We need a 10-litre pesticide tank to ride under a drone's body; heights are from its resting plane, distances from the body's centre. It rests on four rubber sleeves, 18 mm thick, 85 mm to each side and 116 mm to front and rear, on cross rails. The legs, 18 mm thick, stand 116 mm to front and rear and leave 240 mm between them; from 155 mm up their sockets, 22 mm thick, leave only 236 mm. Foam pads above start at 178 mm and may be squeezed by a few millimetres. Two upright straps bar the way backward at 128 mm, 65 mm either side of centre; nothing yet stops it sliding forward. The body reaches 194 mm back, and filling must happen behind it, through a neck for an 87 mm screw cap (78 mm neck, 5 mm pitch). The outlet, on the centre line with its end 102 mm below, takes a 55 mm cap of the same pitch (46 mm neck), a 33.7 mm strainer and a 38 x 3.5 O-ring on its end face. It must empty fully. Build rate: 1,200 a year.

At 1,200 a year a hollow shape with a spout is work for rotational moulding. HDPE stands the chemicals, and the walls are 3 mm.

The main box is 238 x 256 x 180 mm. Its upright corners, rounded to 25 mm, pass the legs by 3.3 mm and their sockets by 1.3 mm; with square corners it would hit the sockets. The height squeezes the pads by 2 mm, so the tank can't rattle. A funnel narrows from 190 mm to the outlet neck, so the last liquid runs out, but for a film on the flat floor round it.

Behind, a spout 104 mm wide carries the filler neck, centred 272 mm back, so the cap clears the body by 34 mm. The spout's floor slopes down into the tank. About 10.8 L fit below its ceiling; above that level air is trapped, so 10 L is the honest filling.

A keel, 15 mm deep, stands 1.5 mm behind the front sleeves and stops the tank from sliding forward.

The necks' threads are moulded ridges, 1.5 mm high. Both necks are bored open afterwards, to 50 and 34 mm. The lower one is also faced, because an as-moulded end is too uneven for an O-ring.

CAD program (build123d, mm):

```python
"""Tank."""

from functools import cache
from build123d import *

LEG_Y = 116
CUSHION_D = 18
TANK, TANK_CORNER, TANK_EDGE, TANK_WALL = (238, 256, 180), 25, 10, 3
FUNNEL_D, FUNNEL_H = 190, 76
KEEL, KEEL_R, KEEL_PLAY = (194, 108, 15), 6, 1.5  # stands behind the front rail, so that the tank can't slide forward
SUMP_D, SUMP_END, SUMP_BORE, SUMP_STOCK = 46, -102, 34, 0.5  # the neck is faced for its O-ring
SPOUT_W, SPOUT_TOP, SPOUT_CHIN, SPOUT_ROOT = 104, 152, 118, 30
FILLER_Y, FILLER_D, FILLER_TOP, FILLER_BORE = 272, 78, 183, 50
CAP_PITCH = 5
RIDGE_H = 1.5
RIDGE_W = (2.3, 1.2)
RIDGE_Z = -18.7
SEAL_T = 3
SEAL_SQUEEZE = 1
STRAINER_RIM_T = 2.7
SUMP_CAP_D = 55
Z = Vector(0, 0, 1)
ON_FLOOR = (Align.CENTER, Align.CENTER, Align.MIN)
OVER = Rot(180, 0, 0)
CROWNS = [Pos(0, FILLER_Y, FILLER_TOP + SEAL_T - SEAL_SQUEEZE), Pos(0, 0, SUMP_END - STRAINER_RIM_T) * OVER]


def facing(at, way):
    """A place whose z points along way."""
    return Location(Plane(origin=at, z_dir=way))


def turned(points, mode=Mode.ADD):
    """Revolves an outline of (radius, z) about Z."""
    with BuildSketch(Plane.XZ) as outline:
        Polygon(*points, align=None)
    revolve(outline.sketch, Axis.Z, mode=mode)


def boss(at, way, d, length, mode=Mode.ADD):
    with Locations(facing(at, way)):
        Cylinder(d / 2, length, align=ON_FLOOR, mode=mode)


def drill(at, way, d, depth):
    boss(at, way, d, depth, Mode.SUBTRACT)


def slab(x, y, z, mode=Mode.ADD):
    """A box between the limits x, y and z."""
    with Locations([tuple(sum(span) / 2 for span in (x, y, z))]):
        Box(*(abs(b - a) for a, b in (x, y, z)), mode=mode)


def tank_spout(inset):
    reach = FILLER_Y + SPOUT_W / 2
    with BuildPart() as spout:
        with BuildSketch():
            with Locations((0, FILLER_Y / 2)):
                SlotCenterToCenter(FILLER_Y, SPOUT_W - 2 * inset, rotation=90)
        extrude(amount=SPOUT_TOP - inset)
        slab((-SPOUT_W, SPOUT_W), (-SPOUT_W, TANK[1] / 2 - 30), (0, SPOUT_TOP), Mode.SUBTRACT)
        split(bisect_by=Plane((0, reach, SPOUT_CHIN), z_dir=(0, SPOUT_ROOT - SPOUT_CHIN, reach - TANK[1] / 2)).offset(inset))
        fillet([e for e in spout.edges() if e.center().Y > TANK[1] / 2 and e.bounding_box().size.Y > 1], TANK_EDGE - 2 - inset)
    return spout.part


def tank_keel(inset):
    length, width, depth = KEEL
    with BuildPart() as keel:
        with Locations((0, KEEL_PLAY + (CUSHION_D + width) / 2 - LEG_Y, 0)):
            Box(length - 2 * inset, width - 2 * inset, 2 * (depth - inset))
        fillet(keel.edges(), KEEL_R - inset)
    return keel.part


@cache
def tank_body(inset=0):
    """The closed moulding's outside, or with an inset the room within."""
    with BuildPart() as body:
        with BuildSketch(Plane.XY.offset(inset)):
            RectangleRounded(TANK[0] - 2 * inset, TANK[1] - 2 * inset, TANK_CORNER - inset)
        extrude(amount=TANK[2] - 2 * inset)
        fillet(body.edges().filter_by(Plane.XY), TANK_EDGE - inset)
        add([tank_spout(inset), tank_keel(inset)])
        boss((0, FILLER_Y, SPOUT_TOP - inset), Z, FILLER_D - 2 * inset, FILLER_TOP - SPOUT_TOP)
        roots = [w for f in body.faces().filter_by(GeomType.PLANE) for w in f.inner_wires()]
        fillet([e for w in roots for e in w.edges()], 3 + inset)
        mouth, sump = FUNNEL_D / 2 - inset / 3, SUMP_D / 2 - inset
        turned([(0, inset), (mouth, inset), (sump, inset / 3 - FUNNEL_H), (sump, SUMP_END - SUMP_STOCK + inset), (0, SUMP_END - SUMP_STOCK + inset)])
    return body.part


def half_turns(section, count):
    """A section of (radius, z) swept up a right-handed helix, half a turn at a time."""
    with BuildPart() as half:
        with BuildSketch(Plane.XZ):
            Polygon(*section, align=None)
        with BuildLine():
            Helix(CAP_PITCH, CAP_PITCH / 2, section[0][0], (0, 0, section[0][1]))
        sweep(is_frenet=True)
    return [Pos(0, 0, n * CAP_PITCH / 2) * Rot(0, 0, 180 * n) * half.part for n in range(count)]


@cache
def tank_moulding():
    with BuildPart() as tank:
        add(tank_body())
        for crown, r in zip(CROWNS, (FILLER_D / 2, SUMP_D / 2)):
            flank = [(r - 0.1, RIDGE_W[0] / 2), (r + RIDGE_H, RIDGE_W[1] / 2)]
            for ridge in half_turns([*((x, RIDGE_Z - w) for x, w in flank), *((x, RIDGE_Z + w) for x, w in reversed(flank))], 3):
                add(crown * ridge)
    return tank.part


with BuildPart() as tank:
    add(tank_moulding())
    add(tank_body(TANK_WALL), mode=Mode.SUBTRACT)
    drill((0, FILLER_Y, FILLER_TOP), -Z, FILLER_BORE, 2 * TANK_WALL)
    drill((0, 0, SUMP_END), Z, SUMP_BORE, 2 * TANK_WALL)
    drill((0, 0, SUMP_END), -Z, SUMP_CAP_D, 2 * SUMP_STOCK)

result = tank.part
```
